Slurry of water with alumina or diamond, pH 6 to 11, runs off a lapping machine's turning table, and this ring must keep it out of the spindle bearing below. It hangs from the table's flat underside, 200 mm across with three M4 threads on a 120 mm circle, and turns with it at 72 rpm round a shaft flange of 90 mm. Measured down from that underside, a standing wall of 168 mm outside diameter, which shields the bearing, has its top edge at 6 mm, the tub's floor lies at 30 mm, and nothing else stands within 115 mm of the axis outside the wall; 120 machines are built a year at 10 to 40 °C.

At 72 rpm the rim's pull is only 7.54² x 0.0975 = 5.5 m/s², less than gravity. Slurry will drip rather than fly off, so a flat disc would not do. I make an upside-down cup whose skirt hangs over the standing wall.

The skirt is 22 mm deep and overlaps the wall by 16 mm, and it still ends 8 mm above the tub's floor. Inside it measures 187 mm, so 9.5 mm remain to the wall, enough for a welded tub that is not quite round. At 195 mm outside, the ring stays 2.5 mm within the table's edge, and drips from the table fall past it.

Acetal neither rusts nor needs a coating in this water. Turning it from tube wastes less than solid bar, and 120 a year do not pay for a mould.

Disc and skirt are both 4 mm thick, which leaves 2 mm between the disc and the wall's top. The 100 mm bore clears the shaft flange by 5 mm.

CAD program (CadQuery, mm):

```python
"""Slinger."""

import cadquery as cq

M4_CLEAR = 4.5
SLINGER_D, SLINGER_BORE, SLINGER_CIRCLE = 195, 100, (120, 3, 90)
SLINGER_H, SLINGER_T = 22, 4
EDGE = 0.5  # chamfer of the outside corners
LEAD = 0.3  # lead-in at both mouths of the bore

outer_r = SLINGER_D / 2
inner_r = outer_r - SLINGER_T
bore_r = SLINGER_BORE / 2
circle_d, count, first = SLINGER_CIRCLE

# Half section of the turned body
section = [
    (inner_r + LEAD, -SLINGER_H),
    (outer_r - EDGE, -SLINGER_H),
    (outer_r, -SLINGER_H + EDGE),
    (outer_r, -EDGE),
    (outer_r - EDGE, 0),
    (bore_r + LEAD, 0),
    (bore_r, -LEAD),
    (bore_r, -SLINGER_T),
    (inner_r, -SLINGER_T),
    (inner_r, -SLINGER_H + LEAD),
]

slinger = (
    cq.Workplane("XZ")
    .polyline(section)
    .close()
    .revolve(360, (0, 0), (0, 1))
    .faces(">Z")
    .workplane(origin=(0, 0, 0))
    .polarArray(circle_d / 2, first, 360, count)
    .hole(M4_CLEAR)
)

result = slinger
```
